Please design the leg of an eight-legged walking toy. All eight should be the same piece, left and right, so 800,000 a year.

Take the upper pin nearest the beam's end as datum.
- The leg lies flat against a beam and is held by two pins, at the datum and 8 mm toward the beam's middle. It must not turn.
- Pins have 4.8 mm shanks for 4.9 holes, 5.9 collars that enter the near face by 0.6, and 5.5 lips that catch 0.8 below the far face.
- The floor is 27.7 below the datum.
- The layer is 8.0 mm wide. A crank sweeps past 13.5 from the datum, toward the middle.
- Builders of other models want pin holes down the leg at 8 mm pitch, and a hole for a standard cross axle (4.7 over 1.85 ribs) in the foot.

One foot may carry the whole toy, 1.2 N.

Two pins side by side and a foot straight below give an L: a short arm of two holes and a long one of four, sharing the corner. The last hole's centre is 24 mm down, and the rounded end adds 3.7, which meets the floor at 27.7. The short arm ends at 11.7 mm, 1.8 clear of the crank.

Both faces are identical, so a leg turned over becomes the opposite hand. That lets one mould serve all eight places.

I use ABS, parted half way through the thickness and gated on the back edge. Pin holes are 4.9 mm with counterbores on both faces. The foot's cross hole narrows slightly toward the middle, where it grips an axle. Pockets between the holes leave a 1.2 mm web, so the 7.8 mm thick piece has no heavy sections there to sink. A 0.4 mm radius eases the inside corner.

The part in CadQuery (millimetres):

```python
"""Leg. L beam 2 x 4 round its corner hole; the foot has a cross hole."""

import math
import cadquery as cq

PITCH = 8.0
PLAY = 0.1  # every brick stands this far inside its cell
BRICK_W = PITCH - 2 * PLAY
DRAFT = 0.5
SLOPE = math.tan(math.radians(DRAFT))
HOLE_D = 4.9  # Technic pin hole
CBORE_D, CBORE_H = 6.2, 0.8  # Technic counterbore
AXLE_W = 1.85
CROSS_D = 4.8  # Technic cross hole; the foot's tapers from 4.75 at its faces to 4.68 at the middle, where it grips an axle's tips and flanks
CROSS_FILLET = 0.4
BEAM_H = 7.4
POCKET_R, POCKET_W, POCKET_FILLET, BEAM_WEB = 3.7, 5.4, 0.25, 1.2
LEG_FILLET = 0.4
LEG_HOLES = 4
FIT = 0.05  # a small step or overlap


def cross_section(across, rib):
    r, h = across / 2, rib / 2
    tip = math.sqrt(r**2 - h**2)
    cross = cq.Sketch()
    for c, s in (1, 0), (0, 1), (-1, 0), (0, -1):
        start, middle, end, corner, following = [
            (c * x - s * y, s * x + c * y)
            for x, y in ((tip, -h), (r, 0), (tip, h), (h, h), (h, tip))
        ]
        cross = cross.arc(start, middle, end).segment(end, corner).segment(corner, following)
    inner = cq.selectors.BoxSelector((-r / 2, -r / 2, -1), (r / 2, r / 2, 1))
    return cross.assemble().vertices(inner).fillet(CROSS_FILLET + (AXLE_W - rib) / 2).reset()


def recess(section, depth):
    """A drafted cutter that narrows from the beam's upper face down."""
    return (
        cq.Workplane("XY", origin=(0, 0, -BRICK_W / 2))
        .placeSketch(section)
        .extrude(depth, taper=DRAFT)
        .mirror("XY")
    )


def half_liftarm(outline, holes, pin_holes):
    """The upper half of an L beam with its holes along z: counterbores, and waisted pockets that join round the corner hole."""
    arm = outline.extrude(BRICK_W / 2, taper=DRAFT)

    w = POCKET_W / 2
    near = math.sqrt(POCKET_R**2 - w**2)
    far = PITCH - near
    waist = PITCH - POCKET_R
    diagonal = POCKET_R * math.sqrt(0.5)
    elbow = (
        cq.Sketch()
        .segment((near, w), (far, w))
        .arc((far, w), (waist, 0), (far, -w))
        .segment((far, -w), (w, -w))
        .segment((w, -w), (w, -far))
        .arc((w, -far), (0, -waist), (-w, -far))
        .segment((-w, -far), (-w, -near))
        .arc((-w, -near), (diagonal, -diagonal), (near, w))
        .assemble()
        .vertices()
        .fillet(POCKET_FILLET)
        .reset()
    )
    straight = (
        cq.Sketch()
        .segment((w, -near), (w, -far))
        .arc((w, -far), (0, -waist), (-w, -far))
        .segment((-w, -far), (-w, -near))
        .arc((-w, -near), (0, -POCKET_R), (w, -near))
        .assemble()
        .vertices()
        .fillet(POCKET_FILLET)
        .reset()
    )
    depth = (BRICK_W - BEAM_WEB) / 2
    arm = arm.cut(recess(elbow, depth))
    pocket = recess(straight, depth)
    for x, y in holes[2:-1]:
        arm = arm.cut(pocket.translate((x, y, 0)))

    for x, y in pin_holes:
        bore = cq.Solid.makeCone(
            HOLE_D / 2, HOLE_D / 2 + BRICK_W / 2 * SLOPE, BRICK_W / 2, cq.Vector(x, y, 0)
        )
        cbore = cq.Solid.makeCone(
            CBORE_D / 2 - 2 * CBORE_H * SLOPE, CBORE_D / 2, CBORE_H, cq.Vector(x, y, BRICK_W / 2 - CBORE_H)
        )
        arm = arm.cut(cq.Workplane(obj=bore)).cut(cq.Workplane(obj=cbore))
    return arm


drop = (LEG_HOLES - 1) * PITCH
holes = [(PITCH, 0), *[(0, -k * PITCH) for k in range(LEG_HOLES)]]
R = BEAM_H / 2
outline = (
    cq.Workplane("XY")
    .moveTo(0, R)
    .lineTo(PITCH, R)
    .threePointArc((PITCH + R, 0), (PITCH, -R))
    .lineTo(R + LEG_FILLET, -R)
    .tangentArcPoint((R, -R - LEG_FILLET), relative=False)
    .lineTo(R, -drop)
    .threePointArc((0, -drop - R), (-R, -drop))
    .lineTo(-R, 0)
    .threePointArc((-R * math.sqrt(0.5), R * math.sqrt(0.5)), (0, R))
    .close()
)
mouth = recess(cross_section(CROSS_D - FIT, AXLE_W + FIT), BRICK_W / 2).translate((0, -drop, 0))
leg = half_liftarm(outline, holes, holes[:-1]).cut(mouth)

result = leg.union(leg.mirror("XY"))
```
